- Stiffens the floor of an open cargo tray across its middle and passes the load to the side walls. One per tray, 60 a year.
- Datum: centre of the tray, underside of its floor.
- The floor is 4.8 mm aluminium. The tray is 555 mm wide over its walls.
- M5 x 12 cap screws, heads 8.5 mm across, come up from below at y = ±235.2 and ±251.2. They pass through this part and the floor into tapped wall brackets.
- Two lengthwise stiffeners are welded to its front and rear faces at the middle.
- A lid lies 37 mm below the floor, and the tray must lift on and off freely.
- Load: half of a 350 kg cargo, 1.7 kN, spread over the width.
- Hosed down, scratched, often wet.

The load is modest, but the piece gets wet and scratched, so I want a section that needs no paint. Stainless 304 square tube, 25 x 25 x 1.5 mm, is only sawn and drilled, and the lengthwise stiffeners weld straight onto its flat sides.

Between the outer screws the span is 502 mm. The moment is 1,717 x 502 / 8 = 108 N m; on a section modulus of 1,005 mm³, with the corners rounded, that gives 107 MPa, about half the yield stress of 304. At 25 mm deep it leaves 12 mm above the lid.

The tube is 555 mm long and so reaches under both side walls. The top wall has 5.5 mm holes for the screws. Below each, the bottom wall has a 10 mm hole that lets head and key through. The heads sit inside the tube, where nothing can catch on them, and clamp only one wall, so the tube isn't crushed.

CAD program (CadQuery, mm):

```python
"""Cross bearer. The origin is the middle of the tube, 12.5 mm below the floor's underside; x runs along the tube, which is y in the tray."""

import cadquery as cq

PLATE = 6.35
CLEAR = {3: 3.4, 4: 4.5, 5: 5.5, 6: 6.6, 8: 8.4}
TRAY_W = 555
BRACKET_HOLES = (20, 36)
BEARER, BEARER_WALL, KEY_HOLE = 25, 1.5, 10
FLOOR_W = TRAY_W - 2 * PLATE
screws = [end * (FLOOR_W / 2 - hole) for end in (-1, 1) for hole in BRACKET_HOLES]
points = [(x, 0) for x in screws]

bore = (
    cq.Workplane("XY")
    .box(TRAY_W, BEARER - 2 * BEARER_WALL, BEARER - 2 * BEARER_WALL)
    .edges("|X")
    .fillet(0.5)
)
tube = (
    cq.Workplane("XY")
    .box(TRAY_W, BEARER, BEARER)
    .edges("|X")
    .fillet(2)
    .cut(bore)
)
tube = tube.cut(cq.Workplane("XY").pushPoints(points).circle(CLEAR[5] / 2).extrude(BEARER))
tube = tube.cut(cq.Workplane("XY").pushPoints(points).circle(KEY_HOLE / 2).extrude(-BEARER))

result = tube
```
